A tilting tube is clamped against the inside of a fixed cheek, and this part lies between cheek and thumb screw, turns with the tube and shows its angle. With the tilt pivot as datum, a 4 mm shoulder screw with a 6.6 mm head passes through it there and leaves 0.9 mm between head and cheek. The M4 thumb screw sits 10.5 mm away; its 8 mm neck presses with about 300 N, over a curved slot in the cheek 4.3 mm wide. Tick marks on the cheek run from 16.5 to 19.5 mm from the pivot. It is used indoors, in plain sight; 20,000 are needed each year.

The space under the shoulder screw's head sets the thickness. At 0.8 mm the link keeps 0.1 mm of play and stays free to turn. Stainless 304 needs no coating and stays bright. Paint, at 0.05 mm or more a face, would eat up that play; zinc plating would take less than 0.02 mm of it, but the thumb screw's neck would rub it off in time.

It is a flat blank, stamped in one stroke with two 4.2 mm holes 10.5 mm apart. The pivot end is about 7.5 mm wide. At the thumb screw it widens to about 9.3 mm, more than the neck's 8 mm. The slot runs across the link, so steel bears on the cheek at both sides of the slot: inward to the pivot, and outward for about 3.6 mm. Without the link, the neck would press on the slot's edges alone.

Beyond the screw the outline narrows to a rounded point that ends about 0.2 mm short of the ticks' inner ends, so the link is also the pointer.

The model, in OpenSCAD:

```openscad
// Lock link.

$fn = 96;

LOCK_R = 10.5;
LINK_T = 0.8;
LINK_HOLE = 4.2;
// Each corner: x, y, fillet radius; counterclockwise
LINK_OUTLINE = [
    [-3.8, -3.5, 3.5],
    [LOCK_R + 2, -4.8, 3],
    [LOCK_R + 6, 0, 0.8],
    [LOCK_R + 2, 4.8, 3],
    [-3.8, 3.5, 3.5]
];

eps = 0.01;
arc_steps = 24;

function unit(v) = v / norm(v);
function xy(p) = [p[0], p[1]];

// Arc of radius r that rounds the convex corner p between a and b.
function corner(a, p, b, r) =
    let (
        u = unit(a - p),
        v = unit(b - p),
        half = acos(u * v) / 2,
        centre = p + unit(u + v) * r / sin(half),
        start = atan2(u[0], -u[1]),
        sweep = 180 - 2 * half
    )
    [for (i = [0 : arc_steps])
        let (t = start + sweep * i / arc_steps)
        centre + r * [cos(t), sin(t)]];

module rounded_polygon(outline) {
    n = len(outline);
    polygon([
        for (i = [0 : n - 1])
            each corner(
                xy(outline[(i + n - 1) % n]),
                xy(outline[i]),
                xy(outline[(i + 1) % n]),
                outline[i][2]
            )
    ]);
}

difference() {
    linear_extrude(height = LINK_T)
        rounded_polygon(LINK_OUTLINE);

    for (x = [0, LOCK_R])
        translate([x, 0, -eps])
            cylinder(d = LINK_HOLE, h = LINK_T + 2 * eps);
}
```
